- Clamps the inner ring of a spindle's upper bearing against its shoulder, in a wafer pre-aligner.
- Datum: the bearing's top face, height 0, on the spindle's axis (mm).
- Spindle: stainless 303, thread M17 × 1 from 1.5 to 9.
- Bearing 17 × 26 × 5: the inner ring is 19.9 across at its face. The outer ring ends at the same height, stands still and must not be touched.
- Room: a bore of 34 is lowered over it at assembly; the next piece on the spindle begins at 15.
- The spindle turns both ways at up to 360°/s, with frequent reversals. The nut must not work loose, yet must come off for service.
- It is tightened from above.
- Clean air; no loose particles.
- 300 a year.

I turn the nut from stainless 303 tube and passivate it, so that there is no plating to flake. The spindle is of the same steel, and dry the two threads could gall and seize: they get a thin film of PFPE grease at assembly.

- A nose 19.8 across and 1.5 high bears on the inner ring alone; the wider body stays 1.5 above the outer ring.
- The body is 28 across, which leaves 3 all round in the 34 bore. Overall height is 8.
- The thread starts at 3 and is 5 long. Below it the bore is opened to 17.2. The spindle's thread begins at 1.5 but runs out over about a pitch, so it is full only from 2.5, and a bearing 0.12 narrow lets the nut down by as much. A thread that started right above the nose, at 1.5, would reach 1.12 below the full thread, right through the run-out, and the nut could bind before its nose clamps the ring; from 3 it stays 0.38 clear.
- Two holes, 2.5 across and 3 deep in the top face, take a pin spanner from above.
- A radial M3 hole takes a set screw that locks the nut against the reversals. The wall of 5.5 gives it its thread. A bare screw would bruise the spindle's thread and jam the nut on its way off, so a brass disc, 2.4 across and 1 thick, goes in first, under a screw M3 × 4. Together they take 5 of the 5.5.

The model, in build123d:

```python
"""Spindle nut."""

import math
from build123d import *

SPINDLE_NUT = dict(m=17, d=28, h=8, nose=19.8)
NOSE_H = 1.5
RELIEF_TOP = 3  # the thread starts here, clear of the run-out of the spindle's
SPANNER_HOLE = (2.5, 3)
DOWN = (Align.CENTER, Align.CENTER, Align.MAX)


def polar(r, angle, z=0, about=(0, 0)):
    return (about[0] + r * math.cos(math.radians(angle)), about[1] + r * math.sin(math.radians(angle)), z)


def facing(at, way):
    """A place on a face whose outward normal is way."""
    return Location(Plane(origin=at, z_dir=way))


def above(points, z):
    return [Location((p[0], p[1], z)) for p in points]


def circle_of(pcd, count=4, start=45, about=(0, 0)):
    return [polar(pcd / 2, start + 360 * k / count, 0, about) for k in range(count)]


def bore(d, depth):
    Cylinder(d / 2, depth, align=DOWN, mode=Mode.SUBTRACT)


def steps(*lengths, lead=0.4):
    """The (r, z) corners of a stepped diameter from (d, z0, z1) lengths, rising in z, with lead-in chamfers at its ends and steps."""
    corners = [(d / 2, z) for d, z0, z1 in lengths for z in (z0, z1)]
    points = []
    for k, (r, z) in enumerate(corners):
        other = corners[k + (1 if k % 2 else -1)][0] if 0 < k < len(corners) - 1 else r - math.copysign(9, lead)
        size = math.copysign(min(abs(lead), abs(r - other) / 2), lead)
        if 0 < (r - other) * math.copysign(1, lead) < 0.45:  # a small step is a taper
            points.append((r, z - 1 if k % 2 else z + 1))
        elif (r - other) * lead > 0:
            points += [(r, z - abs(size)), (r - size, z)] if k % 2 else [(r - size, z), (r, z + abs(size))]
        else:
            points.append((r, z))
    return points


def turned(outside, inside=None):
    """The half section of a turned piece."""
    inside = inside or [(0, outside[0][1]), (0, outside[-1][1])]
    with BuildSketch(Plane.XZ) as section:
        Polygon(*outside, *inside[::-1], align=None)
    return section.sketch


def nut_outside(d, h, nose, **_):
    return steps((nose, 0, NOSE_H), (d, NOSE_H, h))


def nut_inside(m, h, **_):
    return [(m / 2 + 0.4, 0), (m / 2 + 0.1, 0.3), (m / 2 + 0.1, RELIEF_TOP - 0.1), (m / 2, RELIEF_TOP), (m / 2, h - 0.3), (m / 2 + 0.3, h)]


def spanner_holes(m, d, h, **_):
    return above(circle_of((m + d) / 2, 2, 90), h)


def ring_nut(size):
    """For a pin spanner; its nose bears on z = 0."""
    with BuildPart() as nut:
        revolve(turned(nut_outside(**size), nut_inside(**size)), Axis.Z)
        with Locations(*spanner_holes(**size)):
            bore(*SPANNER_HOLE)
    return nut.part


NUT_LOCK = facing((SPINDLE_NUT["d"] / 2, 0, (NOSE_H + SPINDLE_NUT["h"]) / 2), (1, 0, 0))  # its set screw locks it

with BuildPart() as nut:
    add(ring_nut(SPINDLE_NUT))
    with Locations(NUT_LOCK):
        bore(3, (SPINDLE_NUT["d"] - SPINDLE_NUT["m"]) / 2 + 0.5)  # tapped through

result = nut.part
```
